Users of a bench grinder look at the work through a clear window that stops sparks and flying grit. It is bonded into a plastic frame, whose rebate measures 140 x 81 mm at its mouth and 0.14 mm less at its floor, is 4 mm deep and has 1 mm corners; from the middle of the frame's rear edge the rebate begins 2 mm forward, and two M4 screws pass 7.8 mm forward and 13 mm to either side, clamping window and frame to a steel bracket. It may be knocked by hand or by a slipping workpiece, gets wiped often, and 40,000 are needed a year.

Glass would shatter and acrylic tends to crack at screw holes, so the window is polycarbonate, which takes knocks and holds its screws. It scratches with wiping, which is the price.

At 2 mm the sheet fills half the rebate's depth and leaves the other half for the bracket's plate. It is also a thickness that our steel-rule die cuts cleanly, so outline and holes come out in one stroke without a mould.

The pane is 139.4 x 80.4 mm. That leaves over 0.2 mm a side at the rebate's floor, enough to drop in with its adhesive. Its corners have a 1.5 mm radius, so they can't catch in the frame's 1 mm ones.

The two holes are 4.5 mm for M4 screws. The play lets the bonded pane line up with frame and bracket without the screws pressing on the holes' edges, where cracks would start.

The model, in FreeCAD:

```python
"""Pane."""

import FreeCAD as App
import Part
from FreeCAD import Vector

SIDES = LEFT, RIGHT = -1, 1
CLEAR = {4: 4.5, 5: 5.5, 6: 6.6}                    # clearance holes
SHIELD_W = 144
SHIELD_L = 85
FRAME_T = 2
PANE_T = 2
STRIP_PITCH = 26
STRIP_Y = -7.8
STRIP_SCREWS = [(i * STRIP_PITCH / 2, STRIP_Y) for i in SIDES]


def shield_sheet(width, length, y, radius, thickness):
    sheet = Part.makeBox(width, length, thickness, Vector(-width / 2, y - length / 2, 0))
    corners = [e for e in sheet.Edges if abs(e.tangentAt(e.FirstParameter).z) > 0.99]
    sheet = sheet.makeFillet(radius, corners)
    holes = [Part.makeCylinder(CLEAR[4] / 2, thickness, Vector(sx, sy, 0)) for sx, sy in STRIP_SCREWS]
    return sheet.cut(holes)


PANE = (SHIELD_W - 2 * FRAME_T - 0.6, SHIELD_L - 2 * FRAME_T - 0.6, -SHIELD_L / 2, 1.5, PANE_T)

result = shield_sheet(*PANE)
Part.show(result)
```
